Background: a spraying drone has folding two-blade propellers. This blade is for those that turn anticlockwise, seen from above.

Requirements:
- Two blades lift 61 N at about 3,400 rpm for no more than 2.5 N m, and 150 N at 5,400 rpm.
- The blade turns on an upright 12 mm spacer, 31 mm from the shaft. Its root has 9.5 mm of height between two nylon washers, 20 mm across; a wave spring under the lower one takes up play and swelling, and presses on the root with 55 N.
- The hub's middle block has flat faces 17 mm from the pivot. The blade clears them in flight and stops against them at 90° each way.
- Folded, it lies back along the arm. Open or folded, it ends within 350 mm of the shaft.
- Spin alone must open it.
- Spray mist, dust, sun, -20 to 50 °C.
- 8,000 a year, matched in weight.

Low torque in hover asks for a long blade, and the 350 mm limit allows a tip 343 mm from the shaft. From 120 mm outward the pitch angle falls from 21 to 8 degrees, which keeps the advance near 300 mm a turn. The chord is widest, 60 mm, at 96 mm radius. The tip droops by 5.5 mm.

Matched blades at this volume mean injection moulding, in PA6-GF30. The sections are sheared to their pitch instead of turned, so the blade leaves a two-part mould, and the trailing edge is blunt, about 0.9 mm, so that it fills.

The blade weighs about 58 g with its centre 132 mm out, so it pulls 0.058 x 566² x 0.132 = 2.5 kN at 5,400 rpm. The neck's 168 mm² sees 15 MPa from that, before bending.

The eye is 32.8 mm across and 9.5 mm thick, with a ring groove in each face to keep its walls even. Flanks 17 mm from the pivot meet the hub's block.

The part in build123d (millimetres):

```python
"""Propeller blade CCW. The origin lies on the pivot's axis, halfway up the root; +x runs out to the tip and +z up. BLADE and WINGLET count their radii from the shaft, at x = -31."""

import functools
import math
from build123d import *

DRAFT = 1.0
BLADE_PIVOT = 31
HUB_BLOCK = 14
ROOT_T = 9.5
SPACER_D = 12
SHANK_T, EYE_GROOVE, BLUNT_TO = 5.8, (10.6, 12.6, 2.9), 96  # the grooves that keep the eye's walls even: radii and depth; the neck's full section becomes an aerofoil by that radius
BLADE = [(42, 16, -16, 5.7, 0), (54, 16.7, -16.7, 5.7, 0), (63, 18, -22, 5.8, 8), (73, 20, -29, 5.8, 15.5), (83, 21.5, -34, 5.5, 20.5), (96, 23, -37, 4.9, 22.5), (120, 24, -34, 4.3, 21),
         (150, 23, -30, 3.8, 18), (190, 21, -25, 3.3, 14.5), (240, 18, -19, 2.8, 11.5), (295, 15, -13, 2.2, 9.5), (337, 12, -9, 1.8, 8)]  # radius, leading edge, trailing edge, thickness, pitch angle
WINGLET = [(340, 11, -9, 2, 8, 1.2), (343, 7, -9, 2.4, 8, 5.5)]  # the same, and the droop


def slope(degrees):
    return math.tan(math.radians(degrees))


def profile(points, r=0, z=0):
    face = Face(Wire.make_polygon([(x, y, z) for x, y in points]))
    return face.fillet_2d(r, face.vertices()) if r else face


def slab(points, z0, z1, r=0):
    return Solid.extrude(profile(points, r, z0), (0, 0, z1 - z0))


def drafted(points, z0, z1, r=0, draft=DRAFT):
    """An outline at z0 that narrows toward z1."""
    prism = slab(points, z0, z1, r)
    return prism.draft([f for f in prism.faces() if abs(f.normal_at().Z) < 0.5], Plane((0, 0, z0), z_dir=(0, 0, z1 - z0)), draft)


def rod(a, b, d):
    way = Vector(b) - Vector(a)
    return Solid.make_cylinder(d / 2, way.length, Plane(a, z_dir=way))


def post(at, z0, z1, d):
    return rod((*at, z0), (*at, z1), d)


def turned(points):
    """A profile of (radius, z) revolved about Z."""
    return Solid.revolve(Face(Wire.make_polygon([(r, 0, z) for r, z in points])), 360, Axis.Z)


CUT = Mode.SUBTRACT
O = (0, 0)
FRONT = Plane.XZ.location  # outlines in (x, z), heights along -y
OVER = Rot(180, 0, 0)


def aerofoil(radius, lead, trail, thick, pitch, droop=0):
    """A cambered section with a blunt trailing edge, sheared to its pitch so that it leaves the mould."""
    points, full = [], min(max((BLUNT_TO - radius) / (BLUNT_TO - BLADE[1][0]), 0), 1)
    for k in range(-8, 9):
        u = 1 - math.cos(k * math.pi / 16)
        half = (thick - 0.3) * 1.3 * math.sqrt(u) * (1 - u) + 0.45 * u
        half += full * max(thick / 2 * math.sqrt(abs(1 - (2 * u - 1) ** 4)) - half, 0)
        y = lead + (trail - lead) * u
        camber = thick * u * (1 - u) * (1 - full)
        points.append(Vector(radius - BLADE_PIVOT, y, y * slope(pitch) + camber + math.copysign(half, k) - droop))
    return Wire([Edge.make_spline(points, parameters=list(range(17))), Edge.make_line(points[-1], points[0])])


def along_blade(section):
    """Neck, span and winglet, lofted through a section at each station."""
    return [Solid.make_loft([section(*row) for row in rows], ruled) for rows, ruled in ((BLADE[:2], True), (BLADE[1:6], False), (BLADE[5:], False), ([BLADE[-1], *WINGLET], True))]


@functools.cache
def make_propeller_blade_ccw():
    with BuildPart() as blade:
        heel, blend, (near, far, deep) = BLADE_PIVOT - HUB_BLOCK, BLADE[1][0] - BLADE_PIVOT, EYE_GROOVE
        eye = heel - 0.5
        add([drafted([(13, -heel), (blend, 0.2 - heel), (blend, heel - 0.2), (13, heel), (0, heel - 0.8), (0, 0.8 - heel)], 0, s * SHANK_T / 2) for s in (1, -1)])
        add([FRONT * slab([(eye, s * SHANK_T / 2), (blend, s * 0.3), (blend, s * SHANK_T / 2)], -20, 20) for s in (1, -1)], mode=CUT)  # the shank runs out into the neck
        add(along_blade(aerofoil))
        face = [(eye - 0.15, SHANK_T / 2 - 0.3), (eye - 1.6, ROOT_T / 2), (0, ROOT_T / 2)]
        add(turned([(eye - 0.1, 0), *face, *[(r, -z) for r, z in reversed(face)]]))
        add([side * turned([(near - 0.1, ROOT_T / 2), (near, ROOT_T / 2 - deep), (far, ROOT_T / 2 - deep), (far + 0.1, ROOT_T / 2)]) for side in (Pos(), OVER)], mode=CUT)
        add(post(O, -ROOT_T, ROOT_T, SPACER_D + 0.1), mode=CUT)
    return blade.part


result = make_propeller_blade_ccw()
```
